- Cover on top of a medical cart that carries the emergency stop and a brake release button.
- Datum: floor height z; y to the back, x = 0 in the middle.
- Steel plate below: top at z = 1005.4, 278 mm wide, y = 158 to 286. Its M4 screws come up from underneath at x = ±115, y = 226 and 266.
- Buttons: two of 22 mm at x = ±70, y = 252. Each reaches 26 mm below the surface and is held by a nut 29 mm across.
- Push handle: a 31.75 mm tube lying on the plate at y = 192, leaving on both sides.
- Cart's deck: at z = 981 up to y = 90, then falling to z = 838 at y = 158. The gap to it must be closed at the front, and at the sides as far back as y = 100.
- A swing arm passes below z = 917 behind the deck.
- The stop button gets slapped; gel and disinfectant get spilt.
- 120 a year.

The screws come from below, so the cover needs bosses under its roof, and a clean top with no screws. A formed sheet can't carry such bosses. I mould it in flame-retardant ABS with 3 mm walls; the tool is dear for 120 a year, and that is the price of this choice.

The roof lies at z = 1042, which leaves 10.6 mm between the buttons and the steel plate. Four bosses with melted-in M4 inserts hold the cover down. Their walls are 3.2 mm thick where they meet the 3 mm roof, and 60% of the roof is the usual limit, so at a plain root rings would sink into the top. A groove in the roof's underside, 1 mm deep and 2 mm wide, therefore runs round each root, and the boss's bore goes as deep. The largest ball that fits into the plastic there shrinks from 3.9 to 3.3 mm, the same as at a wall of 60%.

The nearest bosses stand about 50 mm from the stop button, too far for a slap to pass straight down into the plate: with them alone the roof would have to bend. Taken as a plate that rests on its edges, 137 mm from front to back, it would give way by up to 7 mm under 200 N and see about 30 MPa; ABS yields at about 40. That is too little in hand for an emergency stop, so four hollow posts round that button stand on the plate at x = 52 and 88, y = 234 and 270. At the roof they are 10 mm across with 1.8 mm walls, which keeps to the 60%, and they leave 6 mm round the button's nut for its spanner. Each post takes 50 N, 11 mm from the nut's edge. Spread over a quarter of the nut's rim, 23 mm of roof, that makes about 16 MPa.

The front slopes down to the deck and ends 0.5 mm above it. The sides follow a slanting edge over the deck's drop and stay above z = 925, clear of the swing arm. The handle passes through two notches, open at the bottom, with 0.5 mm of room.

The whole lower edge is the tool's parting line, so even the notches need no slides. Side walls have 2° of draft.

The part in CadQuery (millimetres):

```python
"""Console."""

import math
import cadquery as cq


def holes(part, diameter, spots, z0, z1):
    """Cuts holes along z from z0 to z1 into the part in hand."""
    return part.cut(cq.Workplane(origin=(0, 0, z0)).pushPoints(spots).circle(diameter / 2).extrude(z1 - z0))


def cones(bottom_radius, top_radius, spots, z0, z1):
    """Cones along z from z0 to z1."""
    cone = cq.Solid.makeCone(bottom_radius, top_radius, z1 - z0)
    return cq.Workplane(origin=(0, 0, z0)).pushPoints(spots).eachpoint(lambda loc: cone.moved(loc), True)


POST = 31.75
POST_X = 107
COLUMN_TOP = 999
BACK_Y, SHELL_WALL, SHELL_DRAFT = 360, 3, 2.6  # of the cart's body below the console: its back, its wall and its draft
SPACER = 45
RIVET_NUT_HEAD = 1
SHELL_EDGE_R = 33
DECK_Z = 981
SHELL_HALF = POST_X + POST / 2 + RIVET_NUT_HEAD + SPACER + SHELL_WALL
SHELL_SIDE = [(-148, 100, 0), (-148, 964, 38), (-30, DECK_Z, 200), (90, DECK_Z, 42), (158, 838, 36), (BACK_Y, 806, 120), (BACK_Y, 100, 0)]  # (y, z, corner radius)
SHELL_LEAN, SHELL_CREASE_Z, SHELL_CREASE_SLOPE, SHELL_CREASE_R = 8, 836, 20, 150  # the side leans in above a rising crease


def side_outline(corners, inset=0):
    """A face in the YZ plane through (y, z, corner radius), moved in by inset."""
    face = cq.Face.makeFromWires(cq.Wire.makePolygon([cq.Vector(0, y, z) for y, z, _ in corners], close=True))
    for y, z, radius in corners:
        if radius:
            corner = min(face.Vertices(), key=lambda v: (v.Center() - cq.Vector(0, y, z)).Length)
            face = face.fillet2D(radius, [corner])
    if inset:
        face = cq.Face.makeFromWires(face.outerWire().offset2D(-inset, "intersection")[0])
    return cq.Workplane("YZ").newObject([face])


def cart_half():
    """The right half of the cart's body as a solid, running on below its hem."""
    crease = (SHELL_HALF, 0, SHELL_CREASE_Z)
    lean = cq.Location(crease, (1, 0, 0), SHELL_CREASE_SLOPE) * cq.Location((0, 0, 0), (0, 1, 0), 90 - SHELL_LEAN)
    middle = side_outline(SHELL_SIDE).val().outerWire()
    draft = SHELL_HALF * math.tan(math.radians(SHELL_DRAFT))
    side = middle.offset2D(-draft, "intersection")[0].moved(cq.Location((SHELL_HALF, 0, 0)))
    splines = [wire.transformGeometry(cq.Matrix()) for wire in (middle, side)]
    body = (
        cq.Workplane(obj=cq.Solid.makeLoft(splines))
        .cut(cq.Workplane(cq.Plane(lean)).rect(2000, 2000).extrude(200))
        .edges(cq.selectors.NearestToPointSelector(crease))
        .fillet(SHELL_CREASE_R)
    )
    sides = body.faces().filter(lambda f: f.normalAt().x > 0.9).vals()
    edges = [e for side in sides for e in side.Edges()]
    rim = [e for e in edges if e.Center().z > 110 and sum(e.isSame(other) for other in edges) == 1]
    return body.newObject(rim).fillet(SHELL_EDGE_R)


CONSOLE_HALF, CONSOLE_TOP, CONSOLE_WALL, CONSOLE_DRAFT, CONSOLE_PLATE = 141, 1042, 3, 2, 6.35
CONSOLE_FLOOR = COLUMN_TOP + CONSOLE_PLATE
CONSOLE_SIDE = [(79, 890, 0), (82, 985, 8), (150, CONSOLE_TOP, 20), (287, CONSOLE_TOP, 12), (292, 890, 0)]
CONSOLE_HEM = [(50, 925, 0), (92, 925, 0), (152, CONSOLE_FLOOR, 10), (320, CONSOLE_FLOOR, 0), (320, 870, 0), (50, 870, 0)]
CONSOLE_SCREWS = [(x, y) for x in (-115, 115) for y in (226, 266)]
STOP_AT = (70, 252)
STOP_POSTS = [(STOP_AT[0] + x, STOP_AT[1] + y) for x in (-18, 18) for y in (-18, 18)]  # they pass a slap on the stop button into the steel plate
RELEASE_AT = (-70, 252)  # a flush button that frees the brake in the elbow of the cart's robot arm
HANDLE = 31.75
HANDLE_PLACE = (192, CONSOLE_FLOOR + HANDLE / 2)  # (y, z)


def across(outline):
    """An outline in the YZ plane, extruded across the whole console."""
    width = CONSOLE_HALF + 40
    return outline.extrude(2 * width).translate((-width, 0, 0))


def console_body(inset=0):
    """The console as a solid, running on below its hem."""
    z0, z1 = 850, CONSOLE_TOP + 20
    x0, x1 = [CONSOLE_HALF - inset - (z - CONSOLE_FLOOR) * math.tan(math.radians(CONSOLE_DRAFT)) for z in (z0, z1)]
    front = cq.Workplane("XZ").polyline([(-x0, z0), (x0, z0), (x1, z1), (-x1, z1)]).close().extrude(-400)
    return (
        across(side_outline(CONSOLE_SIDE, inset))
        .intersect(front)
        .faces("<X or >X")
        .edges()
        .filter(lambda e: e.Center().z > 900)
        .fillet(5 - inset)
    )


def below_console():
    """What shapes the console's lower edge: its hem, the cart's deck, and the notches for the handle."""
    deck = cart_half().translate((0, 0, 0.5))
    y, z = HANDLE_PLACE
    bottom = (HANDLE + 3.2) / 2
    top = bottom - 20 / math.tan(math.radians(87))
    bore = cq.Workplane("YZ").center(y, z).circle(HANDLE / 2 + 0.5)
    slot = cq.Workplane("YZ").polyline([(y - bottom, z - 20), (y + bottom, z - 20), (y + top, z), (y - top, z)]).close()
    notch = across(bore).union(across(slot))
    return [across(side_outline(CONSOLE_HEM)), notch, deck, deck.mirror("YZ")]


under = CONSOLE_TOP - CONSOLE_WALL
part = console_body().cut(console_body(CONSOLE_WALL))
for tool in below_console():
    part = part.cut(tool)

part = holes(part, 2 * 7.2, CONSOLE_SCREWS, CONSOLE_FLOOR, under + 1)  # leaves a groove round the boss's root, against sink marks
part = part.union(cones(4.6, 5.2, CONSOLE_SCREWS, CONSOLE_FLOOR, under + 2))
part = part.cut(cones(2.4, 2, CONSOLE_SCREWS, CONSOLE_FLOOR, under + 1))
part = part.union(cones(4.7, 5, STOP_POSTS, CONSOLE_FLOOR, under + 1))
part = part.cut(cones(3.5, 3.2, STOP_POSTS, CONSOLE_FLOOR, under))
part = holes(part, 5, CONSOLE_SCREWS, CONSOLE_FLOOR, CONSOLE_FLOOR + 9)
part = holes(part, 22.3, [STOP_AT, RELEASE_AT], under - 1, CONSOLE_TOP)

result = part
```
